The top of a drone's hull opens for battery changes, and its cover must keep out rain and dust, let satellite signals through and continue the dome below, which is 324 mm across at the joint and slopes there at 52°. Heights count from the arm joints: the hull's edge lies at 66 mm, a hollow seal on radius 148 pushes up with 56 N on a flat laminate ring, a part of its own that is glued inside the cover with its underside at 70.5 mm, and a satellite receiver, 34 mm across its top, reaches 110 mm at 62 mm behind the axis. Hinge and latch sit on opposite sides, with screws 16 mm up the slope from the joint, four M2.5 at ±4 and ±12.5 mm for the hinge and two at ±4.25 mm for the latch, which pulls with 76 N; it works at -20 to 60 °C, and 100 a year are needed.

Signals rule out metal and carbon, and a shallow dome with no undercut suits hot forming. Polycarbonate sheet of 2 mm is drawn over a raised tool and ends up about 1.8 mm thick. It stays tough in frost.

The dome rises to 126 mm and clears the receiver by more than 4 mm. Its edge stops at 66.5 mm, 0.5 mm above the hull, so the seal is squeezed before plastic meets plastic. At the latch the pull of 76 N bears down with 60 N, where the seal's share is 28 N, so the edge can sink until it touches the hull there; the seal is then squeezed harder and stays shut. A 0.3 mm chamfer breaks that edge.

Hinge and latch need plane seats, so two flats stand 1 mm proud of the dome at the joint and nearly 3 mm at their upper ends. They are 36 and 19 mm wide, of which the rounding leaves 31 and 14 mm plane. Their flanks slope and their crests are rounded by 5 mm, which lets the sheet follow the tool without thinning at a corner. The six screw holes are 2.9 mm and are drilled in a jig after trimming.

The part in build123d (millimetres):

```python
"""Lid."""

import math
from build123d import *

CLEAR = {2.5: 2.9, 3: 3.4, 4: 4.5}  # clearance holes
HULL = (184, 126, 90, 2.2, 2.6)
LID_WALL, LID_EDGE, LID_CREST = 1.8, 0.3, 5  # 2 mm sheet, drawn a tenth thinner
SEAM_Z = 66
SEAM_GAP = 0.5
HINGE_ANGLE, LID_LATCH_ANGLE = 270, 90
PAD_W, HINGE_PAD_W, PAD_RISE, PAD_DEPTH, PAD_TAPER = 19, 36, 1, 9, 35  # moulded flats under latches and hinge
SCREW_PITCH = 8.5
LID_CATCH_HOLES = (16, 0, 90)
FIXED_LEAF_HOLES, MOVING_LEAF_HOLES = ([(side * LID_CATCH_HOLES[0], y, 90) for y in (-8.25, 8.25)] for side in (-1, 1))


def sin(degrees):
    return math.sin(math.radians(degrees))


def cos(degrees):
    return math.cos(math.radians(degrees))


def tan(degrees):
    return math.tan(math.radians(degrees))


def hull_at(z):
    """Radius of the dome at a height, and its slope there in degrees."""
    a, b, _, n, _ = HULL
    r = a * (1 - (z / b) ** n) ** (1 / n)
    return r, math.degrees(math.atan2((r / a) ** (n - 1) / a, (z / b) ** (n - 1) / b))


def hole_pair(seat, pair):
    """Places of the two screws of a fitting."""
    return [seat * Pos(*pair[:2]) * Rot(0, 0, pair[2]) * Pos(side * SCREW_PITCH / 2, 0) for side in (-1, 1)]


SEAM_R, SEAM_SLOPE = hull_at(SEAM_Z + SEAM_GAP / 2)
HINGE_SEAT, LID_LATCH_SEAT = (
    Rot(0, 0, angle) * Pos(SEAM_R + PAD_RISE / sin(SEAM_SLOPE), 0, SEAM_Z + SEAM_GAP / 2) * Rot(0, SEAM_SLOPE, 0) * Rot(0, 0, 180)
    for angle in (HINGE_ANGLE, LID_LATCH_ANGLE))
LID_FITTINGS = [(LID_LATCH_SEAT, LID_CATCH_HOLES)] + [(HINGE_SEAT, pair) for pair in MOVING_LEAF_HOLES]


def fitting_holes(fittings):
    return [hole for seat, pair in fittings for hole in hole_pair(seat, pair)]


def spheroid(sizes, wall, steps=12):
    """A smooth solid of revolution about z, one wall inside its sizes."""
    radius, above, below, full_above, full_below = sizes
    points = []
    for k in range(2 * steps + 1):
        angle = 90 - 90 * k / steps
        height, n = (above, full_above) if angle >= 0 else (below, full_below)
        reach = (abs(cos(angle)) ** n + abs(sin(angle)) ** n) ** (-1 / n)
        u, v = reach * abs(cos(angle)), reach * abs(sin(angle))
        normal = Vector(u ** (n - 1) / radius, v ** (n - 1) / height).normalized()
        points.append((radius * u - wall * normal.X if abs(angle) < 90 else 0, math.copysign(height * v - wall * normal.Y, angle)))
    with BuildPart() as solid:
        with BuildSketch(Plane.XZ):
            with BuildLine():
                Spline(points, tangents=[(1, 0), (-1, 0)])
                Line(points[-1], points[0])
            make_face()
        revolve()
    return solid.part


def pad(start, end, wall, width=PAD_W, crest=0):
    """A flat for a fitting, from start to end along x with its face on z = 0; a crest rounds it."""
    inset = wall * tan(45 - PAD_TAPER / 2)
    with BuildPart() as solid:
        for depth in (0, PAD_DEPTH):
            grow = 2 * (depth * tan(PAD_TAPER) - inset)
            with BuildSketch(Plane.XY.offset(-wall - depth)):
                with Locations(((start + end) / 2, 0)):
                    Rectangle(end - start + grow, width + grow)
                if crest:
                    fillet(vertices(), crest + grow / 2)
        loft(ruled=True)
        if crest:
            fillet(solid.faces().sort_by(Axis.Z)[-1].edges(), crest - wall)
    return solid.part


def lid_pads(wall):
    return [HINGE_SEAT * pad(-24, 23, wall, width=HINGE_PAD_W, crest=LID_CREST), LID_LATCH_SEAT * pad(-48, 23, wall, crest=LID_CREST)]


def lid_form(wall, skirt=0):
    ball, flats = spheroid(HULL, wall), lid_pads(wall)
    with BuildPart() as form:
        add(ball)
        add(flats)
        split(bisect_by=Plane.XY.offset(SEAM_Z + SEAM_GAP - skirt))
    return form.part


outside, room = lid_form(0), lid_form(LID_WALL, skirt=2)
with BuildPart() as lid:
    add(outside)
    chamfer(lid.faces().sort_by(Axis.Z)[0].edges(), LID_EDGE)
    add(room, mode=Mode.SUBTRACT)
    with Locations(*fitting_holes(LID_FITTINGS)):
        Cylinder(CLEAR[2.5] / 2, 4 * LID_WALL, mode=Mode.SUBTRACT)

result = lid.part
```
